In a benchtop melting furnace, two 230 V heater leads cross an air gap between the electrics' base and the hot chamber above it. This part stands round them and keeps tools and spilt metal away.

Heights are from the deck's top, and the centre is midway between the leads.

- Leads: upright, in alumina sheaths 7 mm across, 20.2 mm apart, passing 9 mm holes in the deck.
- Deck: 1.2 mm steel, earthed. The part must be earthed through it.
- Chamber bottom: flat, 30.5 mm up, up to an estimated 245 °C. It must not rest on the part.
- Mounting plate: 20 to 21.5 mm up, with a centred opening of 23 × 43 mm, long side in line with the leads. It is lowered over the part at assembly.
- Load: knocks from tools only.
- Quantity: 3,000 a year.

The job is an earthed metal wall round two live leads, low enough to stay off the chamber. A length of stock box section does this with one saw cut at each end, and needs no bending. It is mild steel, so it can be welded to the deck all round. That weld is also its earth connection, and the 1.5 mm wall is close to the deck's 1.2 mm, so both edges melt alike.

The section is 40 × 20 mm outside and 37 × 17 mm inside. The two sheaths span 27.2 mm (20.2 + 7), so a 30 × 20 mm section with the same wall, 27 mm inside, would be too short. This one leaves about 5 mm between each sheath and the steel.

Outside, 1.5 mm remains all round in the plate's opening, so the plate drops over it freely. The length is 29 mm, which leaves 1.5 mm under the chamber: the chamber rests on its own supports, and the gap is too narrow for most tools.

The part in CadQuery (millimetres):

```python
"""Duct."""

import cadquery as cq

T = 1.2
BASE_H = 100
FOOT_H = 12
DUCT_W, DUCT_L, DUCT_T, DUCT_PLAY = 20, 40, 1.5, 1.5
PILLAR_L = 20
PLATE_T = 1.5
SPACER_L = 9
MID_Z = FOOT_H + T + BASE_H / 2
DECK_Z = MID_Z + BASE_H / 2
PLATE_Z = DECK_Z + PILLAR_L
SHELL_Z = PLATE_Z + PLATE_T + SPACER_L
DUCT_H = SHELL_Z - DUCT_PLAY - DECK_Z

bore = (
    cq.Workplane("XY")
    .rect(DUCT_W - 2 * DUCT_T, DUCT_L - 2 * DUCT_T)
    .extrude(DUCT_H)
    .edges("|Z")
    .fillet(DUCT_T)
)

duct = (
    cq.Workplane("XY")
    .rect(DUCT_W, DUCT_L)
    .extrude(DUCT_H)
    .edges("|Z")
    .fillet(2 * DUCT_T)
    .cut(bore)
)

result = duct
```
